On the lower end of a lift's lead screw, a belt pulley has to be clamped against a ball bearing without rubbing on what surrounds it. This part goes between them.

- Shaft 5 mm in diameter.
- Bearing 625: its inner ring is 8.5 mm across; the outer ring mustn't be touched.
- A fixed retainer covers the bearing's outer ring. It is 1.52 mm thick with a 13.5 mm bore.
- The pulley's flange is 16 mm across, wider than that bore, and needs at least 0.5 mm to the retainer.
- A locknut clamps pulley, spacer and bearing with up to 1 kN.
- Length 3 mm at most, since another part passes closely below the screw.
- 400 a year.

The pulley's flange is wider than the retainer's bore, so the ring must hold it off. At 2.5 mm long it leaves 0.98 mm between flange and retainer, and stays within the 3 mm allowed.

The outside diameter is 8 mm: it bears on the inner ring only and turns freely inside the 13.5 mm bore. The 5.1 mm bore slides over the shaft without play that matters, since the ring locates nothing sideways.

The nut's 1 kN acts on 29.8 mm² of end face, which gives 34 MPa. Free-cutting 303 stainless bears that easily and doesn't rust beside the bearing. Turning and parting from bar gives two parallel faces, which the clamped stack needs to run true.

The model, in FreeCAD:

```python
"""Spacer."""

import FreeCAD as App
import Part
from FreeCAD import Vector

SPACER_D, SPACER_BORE, SPACER_L = 8, 5.1, 2.5

spacer = Part.makeCylinder(SPACER_D / 2, SPACER_L)
spacer = spacer.cut(Part.makeCylinder(SPACER_BORE / 2, SPACER_L))

result = spacer
Part.show(result)
```
